- Straight track, 3,500 mm long, for the carriage of a portable plate cutter. Datum: x = 0 in the middle, z = 0 on the stand, y = 0 at the near end.
- Holds two steel rods, 10 mm, at x = ±120.5, z = 74, against pull-out. Rollers run on their outer sides; the rollers' rims pass at x = ±123.65.
- Carries a rack 10 thick and 12 wide: back at x = -101, underside at z = 72, teeth toward the middle. Its 24 M4 screws stand at x = -96.7, from y = 161.3 at a pitch of 138.
- A pinion of 33 mm passes at x = -75.5, down to z = 73. Other carriage parts over the rail stay above z = 86, but for a scraper at each end that is cut to the rail's own outline.
- M8 bolts come up from the user's stand, at places that differ from site to site.
- A plate closes each end and takes 320 N when the carriage hits it.
- Tipping moment up to 270 N m; keep it light.
- 400 a year.

A constant section 3.5 m long, 400 times a year, is an extrusion: 6063-T6, sawn, then drilled and tapped in a jig. Walls are mostly 3.5 mm, and three large closed cells resist the twist.

The rods' middles lie 1.5 mm under the sides. Each groove is extruded open, and its lips are rolled down once the rod is in. They reach 2.3 mm past the rod's middle, which leaves a mouth of 8.9 mm for a 10 mm rod, and stay 0.85 mm clear of the rollers' rims.

The ledge under the rack is 9 mm thick and tapped right through for the M4 screws. A raised edge backs the rack. Beside the ledge the top drops to a valley at z = 66.5, well below the pinion.

T-slots of 13.5 x 7 in the feet keep square M8 nuts from turning, wherever the bolts come. Four screw ports at each end are tapped M5 for the end plates; they open into the hollow, so the die needs no thin closed cores.

The part in CadQuery (millimetres):

```python
"""Rail."""

from math import cos, pi, radians, sin, sqrt
import cadquery as cq

RAIL_L, RAIL_HALF, RAIL_H, RAIL_WALL = 3500, 122, 84, 3.5
FOOT_X, ARCH_X, ARCH_Z = 92, 69, 35
RIDGE_X, LEDGE_X, LEDGE_Z, VALLEY_Z, DOME_X, DOME_Z = 101, 90, 72, 66.5, 64, 85
RAIL_PORTS = [(111, 63), (93.5, 19)]
PORT_WAYS, PORT_OPEN = (-90, 45), 60  # the screw ports, tapped M5 for the end plates, are open toward the hollow
FOOT_SLOT_X, FOOT_SLOT, FOOT_NECK, FOOT_LIP = 108, (13.5, 7), 8.5, 3.5  # T-slots that keep DIN 557 M8 square nuts from turning
ROD_D, ROD_SUNK = 10, 1.5  # the rod's middle lies under the surface
GROOVE_W, LIP_T, LIP_OPEN, LIP_ROLLED = 10.2, 1.4, 3, 2.3  # its groove as extruded; how far the lips stand beyond its middle
RAIL_ROD_X, RAIL_ROD_Z = RAIL_HALF - ROD_SUNK, 74
RACK_M = 1.5
RACK_SCREW_Y = 4.3
RACK_PITCH = pi * RACK_M
RAIL_RACK_TEETH = 690
RACK_SCREW_PITCH = 138
CARRIAGE_Y = 1285
RAIL_PINION_Y = 190
RAIL_RACK = (-RIDGE_X, CARRIAGE_Y + RAIL_PINION_Y - 287 * RACK_PITCH, LEDGE_Z)


def rod_seats(body, rolled):
    """Grooves along both sides: extruded open, with upright lips that are then rolled down on the rod."""
    seat = cq.Workplane("XZ", origin=(RAIL_ROD_X, 0, RAIL_ROD_Z))
    if rolled:
        r = ROD_D / 2 + LIP_T
        h = sqrt(r**2 - LIP_ROLLED**2)
        lips = seat.moveTo(LIP_ROLLED, -h).threePointArc((-r, 0), (LIP_ROLLED, h)).close().extrude(-RAIL_L)
        groove = seat.circle(ROD_D / 2).extrude(-RAIL_L)
    else:
        lips = seat.center(LIP_OPEN / 2, 0).rect(LIP_OPEN, GROOVE_W + 2 * LIP_T).extrude(-RAIL_L)
        groove = (
            cq.Workplane("XZ", origin=(RAIL_ROD_X + LIP_OPEN, 0, RAIL_ROD_Z))
            .slot2D(2 * LIP_OPEN + GROOVE_W, GROOVE_W)
            .extrude(-RAIL_L)
        )
    return body.union(lips).union(lips.mirror("YZ")).cut(groove).cut(groove.mirror("YZ"))


def rack_screws(teeth):
    steps = int(teeth * RACK_PITCH / RACK_SCREW_PITCH)
    return [(RACK_SCREW_Y, teeth * RACK_PITCH / 2 + (k - steps / 2) * RACK_SCREW_PITCH) for k in range(steps + 1)]


def rail_outline():
    half = [(ARCH_X, ARCH_Z), (FOOT_X, 0), (RAIL_HALF, 0), (RAIL_HALF, RAIL_H), (RAIL_HALF - 4, RAIL_H),
            (RAIL_HALF - 5.5, RAIL_H - 1.5), (RIDGE_X + 5.5, RAIL_H - 1.5), (RIDGE_X + 4, RAIL_H), (RIDGE_X, RAIL_H),
            (RIDGE_X, LEDGE_Z), (LEDGE_X, LEDGE_Z), (LEDGE_X - 2, VALLEY_Z), (DOME_X, VALLEY_Z)]
    return (
        cq.Workplane("XZ")
        .polyline([(-x, z) for x, z in reversed(half)] + half)
        .threePointArc((0, DOME_Z), (-DOME_X, VALLEY_Z))
        .close()
        .extrude(-RAIL_L)
    )


def rounded_bar(x, z, width, height, radius):
    return cq.Workplane("XZ").center(x, z).rect(width, height).extrude(-RAIL_L).edges("|Y").fillet(radius)


def rail_body(rolled=True):
    floor, ceiling, web, wall = ARCH_Z + RAIL_WALL, VALLEY_Z - RAIL_WALL, DOME_X - RAIL_WALL / 2, RAIL_HALF - RAIL_WALL
    hollows = (
        cq.Workplane("XZ")
        .polyline([(web + RAIL_WALL, floor), (ARCH_X + 2, floor), (FOOT_X - 10, 22), (FOOT_X + 3, 22),
                   (FOOT_X + 3, 15), (wall, 15), (wall, ceiling), (web + RAIL_WALL, ceiling)])
        .close()
        .extrude(-RAIL_L)
        .edges("|Y")
        .fillet(2)
    )
    hollows = hollows.cut(cq.Workplane("XZ").pushPoints(RAIL_PORTS).circle(11 / 2).extrude(-RAIL_L))
    hollows = hollows.union(cq.Workplane("XZ").pushPoints(RAIL_PORTS).circle(4.2 / 2).extrude(-RAIL_L))
    reach = 6 / cos(radians(PORT_OPEN / 2))
    for (x, z), way in zip(RAIL_PORTS, PORT_WAYS):
        sides = [radians(way + side * PORT_OPEN / 2) for side in (-1, 1)]
        mouth = [(x, z)] + [(x + reach * cos(a), z + reach * sin(a)) for a in sides]
        hollows = hollows.union(cq.Workplane("XZ").polyline(mouth).close().extrude(-RAIL_L))

    rod_hollow = rounded_bar(RIDGE_X + 7.5, RAIL_ROD_Z, 7, 9, 2)
    foot_slot = rounded_bar(FOOT_SLOT_X, FOOT_LIP + FOOT_SLOT[1] / 2, *FOOT_SLOT, 0.5).union(
        cq.Workplane("XZ").center(FOOT_SLOT_X, FOOT_LIP).rect(FOOT_NECK, 2 * FOOT_LIP).extrude(-RAIL_L)
    )
    dome = (
        cq.Workplane("XZ")
        .polyline([(-web, ceiling), (-web, floor), (web, floor), (web, ceiling)])
        .threePointArc((0, DOME_Z - RAIL_WALL), (-web, ceiling))
        .close()
        .extrude(-RAIL_L)
    )

    body = rail_outline().cut(dome)
    for hollow in (hollows, rod_hollow, foot_slot):
        body = body.cut(hollow).cut(hollow.mirror("YZ"))
    return rod_seats(body, rolled)


rolled = True

# M4 through the ledge for the rack, M5 in the ports at both ends
rack_holes = cq.Workplane("XY", origin=RAIL_RACK).pushPoints(rack_screws(RAIL_RACK_TEETH)).circle(4 / 2).extrude(-9)
end_ports = [(side * x, z) for side in (-1, 1) for x, z in RAIL_PORTS]
front_holes = cq.Workplane("XZ").pushPoints(end_ports).circle(5 / 2).extrude(-15)
back_holes = cq.Workplane("XZ", origin=(0, RAIL_L, 0)).pushPoints(end_ports).circle(5 / 2).extrude(15)

result = rail_body(rolled).cut(rack_holes).cut(front_holes).cut(back_holes)
```
